When a grapple shuts, a wear pad on each tine meets two fixed heels. Welded tines differ, so the pad's height must be set once at assembly, and again when the pad is renewed.

The part to design goes between the pad and its flat seat:
- Pad: 165 × 50 mm, corners R3, held by two M12 screws 60 mm apart on its long centre line.
- Heels: two, each 25 mm wide, 55 to 80 mm from the pad's middle. Together they press with 140 kN, in the worst case all on one, over 31 mm of the pad's width.
- Nominal height 3 mm, adjustable from 1 to 5 mm. The contact is 114 mm from the hinge and the tine's tip 1,001 mm.
- Wet, with hammering at every grip.
- 240 sets a year.

The heels press near the pad's ends, outside its screws. A pair of washers at the screws would leave the pad unsupported there and bend it, so the shim has the pad's full outline, 165 × 50 mm with R3 corners.

It is flat S355, laser cut and zinc plated. The load only squeezes it: 140 kN on 31 × 25 mm is 180 MPa at worst.

The nominal thickness is 3 mm. One solid 3 mm plate couldn't be set to 1 or to 5 mm, so the shim is a set of four leaves of this outline, 0.5, 1, 1.5 and 3 mm thick, one of each. The 3 alone gives the nominal height, and the four give every 0.5 mm step from 1 to 5 mm: 2 is 0.5 + 1.5, for example, and 5 is 3 + 1.5 + 0.5. The program builds the 3 mm leaf; the others differ only in thickness. The 0.5 and the 1 are cold-rolled HC340LA instead, as S355 is seldom sold so thin; it yields at 340 MPa, well above the 180. Each 0.5 mm moves the tip by about 0.5 × 1,001 / 114 = 4.4 mm, and the full 2 mm either way gives about 18 mm. Two closed Ø13.5 holes take the M12 screws. Open slots would allow a change without removing the screws, but a hammered shim could creep out of them.

The part in CadQuery (millimetres):

```python
"""Stop shim."""

import cadquery as cq

PAD_L = 165
PAD_W = 50
PAD_R = 3
PAD_PITCH = 60
LEAVES = [3, 1.5, 1, 0.5]  # thicknesses, one of each to a set; 1 to 5 sets each tine, and 0.5 moves its tip by 4.4
M12_CLEAR = 13.5
PAD_HOLES = [(side * PAD_PITCH / 2, 0) for side in (1, -1)]


def leaf(thickness):
    return (
        cq.Workplane("XY")
        .rect(PAD_L, PAD_W)
        .extrude(thickness)
        .edges("|Z")
        .fillet(PAD_R)
        .faces(">Z")
        .workplane(origin=(0, 0, thickness))
        .pushPoints(PAD_HOLES)
        .hole(M12_CLEAR)
    )


result = leaf(LEAVES[0])  # the nominal height; the other leaves are cut alike
```
